- Stiffens the 4 mm steel top plate of a mower deck, which carries an engine running at 2,800 rpm (47 Hz). The plate must not resonate at that speed.
- Runs fore and aft under the plate, between a rear wall and a cross member whose facing sides are 413 mm apart; welded to all three.
- Sideways, from the deck's centre line: engine bolt heads reach 97 mm, and nuts for a cover begin at 138 mm.
- Below: the blade's wings pass 52 mm under the plate.
- Wet grass and flying grit.
- Quantity: 1,000 a year.

A stiffener works by depth, and the blade sets how deep it can go. I stand a 40 x 4 mm flat bar on edge under the plate, which leaves 12 mm above the wings. It is sawn square to 413 mm, and nothing else is done to it.

Its line is 110 mm from the centre, which clears the engine's bolt heads by 11 mm and the cover nuts by 26.

The gain is large. A 220 mm strip of the plate alone has a second moment of 220 x 4³ / 12 = 1,173 mm⁴. With the bar welded on it has about 88,000, or 75 times as much. Whether the whole deck then stays clear of 47 Hz is to be tested on the first one. S235 matches the plate in thickness and grade, so it welds without special care.

The part in FreeCAD (millimetres):

```python
"""Long rib. x = 0 is the bar's own middle, 110 from the deck's centre line; y runs forward from the rear wall, and z = 0 is at half the bar's height.
REAR_WALL_Y (the wall's front face) and RIB_Y (the middle of the cross member) are measured from the blade's axis."""

import FreeCAD as App
import Part
from FreeCAD import Vector

PLATE = 4
REAR_WALL_Y = -290
RIB_H = 40
RIB_Y = 125

LONG_RIB_L = RIB_Y - PLATE / 2 - REAR_WALL_Y

result = Part.makeBox(PLATE, LONG_RIB_L, RIB_H, Vector(-PLATE / 2, 0, -RIB_H / 2))
Part.show(result)
```
